The centre body of a small camera crawler joins its two ends and holds the battery. 100 a year. Datum: roll axis at the front end; y runs back, z up.

- End covers at y 0 and 99, both with holes for 2.2 mm screws at (±14.5, ±22.5) and (±42, ±15). Both have 3.4 mm deep locating seats for 3 mm pegs at (-30, 21.5) and (30, -21.5).
- Battery 56 x 68 x 19, lying flat. Posts on the rear cover stop it at y 89.2, z -10. Foam presses it down from above. It must lift out upward, as must a 20 mm clip at y 16, which sits on a 12 mm pivot that ends at y 18.7.
- An electronics box, 80 mm square, sits on top at z 25 with M2.5 screws at x ±37.2, y 23 and 83.
- Two camera uprights have feet 5 x 7.7, 11 deep, at x ±19.5, y 0.3 to 8, screwed from below. Each may see 50 N sideways, 22.5 above the top.
- 200 N lengthwise pull, 8 N·m twist. Drips must drain.
- Tyres start at x ±63.

The battery and two end covers suggest a tube: 89 x 50 outside, 99 long, with 3 mm walls. At 100 a year I print it in PETG, standing on its front end, so ribs and rails grow straight up from the bed.

Ribs of 2.8 mm radius run lengthwise, the upper middle ones broken by the hatch, and take the cover screws at both ends. The rear pegs are printed on. The front face lies on the bed, so it gets drilled holes for glued dowels instead.

A hatch 58 x 75 in the top frees battery and clip; its rear edge needs print support. Rails on the floor and sides place the pack, and two front stops keep it off the pivot.

The uprights' sockets are open to the front, where the cover closes them. Their floors are 2.8 mm thick, and 5 mm holes in the belly let a driver reach the screws. Blocks in the upper corners take heat-set inserts for the box. Two 3 mm holes drain the belly between the floor rails, and the driver's holes drain it beside them. But the lower peg's rib shuts off the floor from x 33 to 41.5, where drips could stand 3.3 mm deep, so a third 3 mm hole drains that strip at x 37, y 6.

The part in CadQuery (millimetres):

```python
"""Body. The origin is on the roll axis, 40 mm behind the front end: y here is 40 less than in the brief."""

import math
import cadquery as cq

AXLE_Y = 82  # half the wheelbase
COVER, HEIGHT = 5, 50
WALL = 3
PLAY = 0.2
SLIP = 0.3
SCREW_IN = 2.5  # cover screws from the edge
SCREW_Z = HEIGHT / 2 - SCREW_IN
RIB_R = 2.8  # ribs that the cover screws bite in
PILOT, PILOT_DEPTH, CLEAR = 1.8, 8, 2.5  # for 2.2 thread-forming screws
PEG_D, PEG_H, PEG_X, PEG_Z = 3, 3, 30, 21.5  # locating pegs
INSERT_D = 3.5
INSERT_HOLE = 6
MOUTH = -18
MID_SCREW_X = 14.5
MID_SCREWS = [(sx * MID_SCREW_X, sz * SCREW_Z) for sx in (-1, 1) for sz in (-1, 1)]
BODY_W, BODY_R = 89, 5
BODY_REAR, BODY_FRONT = AXLE_Y + MOUTH - COVER, -40
SIDE_SCREW_Z = 15
BODY_SCREWS = MID_SCREWS + [(sx * (BODY_W / 2 - SCREW_IN), sz * SIDE_SCREW_Z) for sx in (-1, 1) for sz in (-1, 1)]
BODY_PEGS = [(-PEG_X, PEG_Z), (PEG_X, -PEG_Z)]
PACK_W, PACK_L, PACK_H, PACK_FRONT, PACK_FLOOR = 56, 68, 19, -19, -19.5  # three 18650 cells, lengthwise
PACK_REAR, PACK_MID_Z = PACK_FRONT + PACK_L, PACK_FLOOR + PACK_H / 2
HATCH_W, HATCH_FRONT, HATCH_REAR = PACK_W + 2, -25, PACK_REAR + 1  # in the deck, under the top box: the pack and the pivot's clip lift straight out
DRAIN_D, DRAINS, DRIVER_WAY = 3, [(0, -34), (0, 54), (37, -34)], 5  # holes in the belly, the third beyond the lower peg's rib; the larger ones let a driver up to the fork's screws
BASE_Y = 13
BASE_SCREWS = [(sx * 37.2, BASE_Y + sy * 30) for sx in (-1, 1) for sy in (-1, 1)]
PIN_L = 8
PIN_HOLE = 3.1
ARM_X = 17
ARM_T = 5
TENON_L, TENON_W, TENON_BACK, TENON_FLOOR = 11, 7.7, -32, 2.8  # a screw from below draws each tenon onto its socket's floor
TENON_SCREWS = [(s * (ARM_X + ARM_T / 2), TENON_BACK - TENON_W / 2) for s in (-1, 1)]


def at_y(y):
    """The plane at y, with x and z as its axes. It extrudes toward the front."""
    return cq.Workplane("XZ", origin=(0, y, 0))


def at_z(z):
    return cq.Workplane("XY", origin=(0, 0, z))


def discs(plane, points, d):
    return plane.pushPoints(points).circle(d / 2)


def panel(plane, x0, x1, y0, y1):
    return plane.center((x0 + x1) / 2, (y0 + y1) / 2).rect(abs(x1 - x0), abs(y1 - y0))


def pegs():
    """The locating pegs with their lead-ins, standing on the rear end."""
    return discs(at_y(BODY_REAR), BODY_PEGS, PEG_D).extrude(-PEG_H).faces(">Y").edges().chamfer(0.5)


h, w = HEIGHT / 2, BODY_W / 2
length = BODY_REAR - BODY_FRONT

cavity = (
    at_y(BODY_REAR)
    .rect(BODY_W - 2 * WALL, HEIGHT - 2 * WALL)
    .extrude(length)
    .edges("|Y")
    .fillet(BODY_R - WALL)
    .cut(discs(at_y(BODY_REAR), BODY_SCREWS + BODY_PEGS, 2 * RIB_R).extrude(length))
)
for s in (-1, 1):
    cavity = (
        cavity
        .cut(panel(at_y(BODY_REAR), s * 33.5, s * w, SIDE_SCREW_Z + 2, h).extrude(length))  # takes the inserts
        .cut(panel(at_y(BODY_REAR), s * (MID_SCREW_X - 2), s * (MID_SCREW_X + 2), -h, PACK_FLOOR).extrude(length))  # the pack lies on these
        .cut(panel(at_y(BODY_REAR), s * (PACK_W / 2 + SLIP), s * w, PACK_MID_Z - 1, PACK_MID_Z + 1).extrude(length))  # and between these
    )

body = at_y(BODY_REAR).rect(BODY_W, HEIGHT).extrude(length).edges("|Y").fillet(BODY_R).cut(cavity)

for x, y in TENON_SCREWS:
    s, stop, floor = math.copysign(1, x), PACK_FRONT - PLAY, h - TENON_L - TENON_FLOOR
    body = (
        body
        .union(panel(at_y(stop), s * (PACK_W / 2 - 5), s * (w - WALL), PACK_MID_Z - 2, PACK_MID_Z + 2).extrude(stop - BODY_FRONT))  # the pack's front stop
        .union(panel(at_y(TENON_BACK + WALL), x - 5, x + 5, floor, h - WALL).extrude(TENON_BACK + WALL - BODY_FRONT))  # socket for a camera arm
        .cut(panel(at_y(TENON_BACK), x - (ARM_T + SLIP) / 2, x + (ARM_T + SLIP) / 2, h - TENON_L, h).extrude(TENON_BACK - BODY_FRONT))
        .cut(discs(at_z(floor), [(x, y)], CLEAR).extrude(TENON_FLOOR))
    )

body = (
    body
    .cut(discs(at_z(-h), TENON_SCREWS, DRIVER_WAY).extrude(h + PACK_FLOOR))
    .cut(discs(at_z(-h), DRAINS, DRAIN_D).extrude(WALL))
    .cut(panel(at_z(h), -HATCH_W / 2, HATCH_W / 2, HATCH_FRONT, HATCH_REAR).extrude(-2 * (WALL + RIB_R)))
    .cut(discs(at_z(h), BASE_SCREWS, INSERT_D).extrude(-INSERT_HOLE))
    .cut(discs(at_y(BODY_REAR), BODY_SCREWS, PILOT).extrude(PILOT_DEPTH - 0.5))
    .cut(discs(at_y(BODY_FRONT), BODY_SCREWS, PILOT).extrude(-PILOT_DEPTH))
    .cut(discs(at_y(BODY_FRONT), BODY_PEGS, PIN_HOLE).extrude(PEG_H - PIN_L))
    .union(pegs())
)

result = body
```
